- A foot for a light mast that holds six thin tubes above a moving laboratory instrument. Users place and move it by hand.
- It stands on a flat, painted cover of 1 mm sheet steel. Its axis is 8 mm from the cover's rear edge, which is rounded to 2 mm.
- Holding force comes from a disc magnet, 20 mm in diameter and 4 mm thick, which should touch the cover.
- The mast is a 1.5 mm spring wire, upright on the foot's axis, with its loop 100 mm above the cover.
- Sideways pull of the tubes: taken as 1 N at the loop, to be measured.
- Splashes of buffer solution; wiped clean.
- One for each instrument, 150 a year.

The foot is round about the wire, so it is turned from bar. Stainless 303 resists the splashes and is hardly magnetic, so the magnet's field goes into the cover rather than round the rim.

The base is 25 mm in diameter. To tip it about its own edge, 1 N at 100 mm asks the magnet for 100/12.5 = 8 N. To the rear the flat cover ends 6 mm from the axis, which asks for 100/6 = 17 N. There the magnet, 10 mm in radius, reaches 4 mm past the flat, so about a seventh of its face doesn't touch the cover and it pulls less. The pull on thin painted sheet has to be tested, with the foot at this place. If it is under 17 N, the foot must stand with its axis 14.5 mm from the rear edge, where its whole base is on the flat and 8 N is enough.

A recess of 20.5 x 4.1 mm takes the magnet with 0.1 mm for glue above it, so its face lies level with the rim. The body narrows to a 12 mm neck and widens to an 18 mm knob, which gives fingers a hold to lift against the magnet. In the top, a 1.6 mm hole, 10 mm deep, takes the glued wire. Its chamfered mouth eases entry.

CAD program (build123d, mm):

```python
"""Mast foot."""

from build123d import *

UP = (Align.CENTER, Align.CENTER, Align.MIN)
EDGE = 0.5
LEAD_IN = 0.4  # at the mouth of the wire's hole
MAST_BASE = (25, 5)
MAST_CONE = 2.5
MAST_NECK = 12
MAST_KNOB = (18, 3.5)
MAST_H = 22
MAST_SOCKET, MAST_MAGNET, GLUE_ROOM = 10, (20, 4), 0.1
WIRE_D = 1.5


def drill(points, way, d, depth, core=None, deeper=0):
    """Holes from points along way, in the open part; a blind thread has its core hole deeper."""
    with Locations(*[Plane(p, z_dir=way) for p in points]):
        Cylinder(d / 2, depth, align=UP, mode=Mode.SUBTRACT)
        if core:
            Cylinder(core / 2, depth + deeper, align=UP, mode=Mode.SUBTRACT)


def lead_in(points, way, d):
    """Chamfers the mouths of bores that go from points along way."""
    with Locations(*[Plane(p, z_dir=way) for p in points]):
        Cone(d / 2 + LEAD_IN, d / 2 - LEAD_IN, 2 * LEAD_IN, align=UP, mode=Mode.SUBTRACT)


def turned(*outline):
    """A body of revolution about z, from (radius, z) corners."""
    with BuildPart() as body:
        with BuildSketch(Plane.XZ):
            Polygon(*outline, align=None)
        revolve(axis=Axis.Z)
    return body.part


MAST_OUTLINE = [(MAST_BASE[0] / 2, 0), (MAST_BASE[0] / 2, MAST_BASE[1]), (MAST_NECK / 2, MAST_BASE[1] + MAST_CONE), (MAST_NECK / 2, MAST_H - MAST_KNOB[1]),
                (MAST_KNOB[0] / 2, MAST_H - MAST_KNOB[1]), (MAST_KNOB[0] / 2, MAST_H - EDGE), (MAST_KNOB[0] / 2 - EDGE, MAST_H)]
MAST_RECESS, WIRE_HOLE = (MAST_MAGNET[0] + 5 * GLUE_ROOM, MAST_MAGNET[1] + GLUE_ROOM), WIRE_D + GLUE_ROOM

body = turned((0, 0), *MAST_OUTLINE, (0, MAST_H))
with BuildPart() as foot:
    add(body)
    drill([(0, 0, 0)], (0, 0, 1), *MAST_RECESS)
    lead_in([(0, 0, MAST_H)], (0, 0, -1), WIRE_HOLE)
    drill([(0, 0, MAST_H)], (0, 0, -1), WIRE_HOLE, MAST_SOCKET)

result = foot.part
```
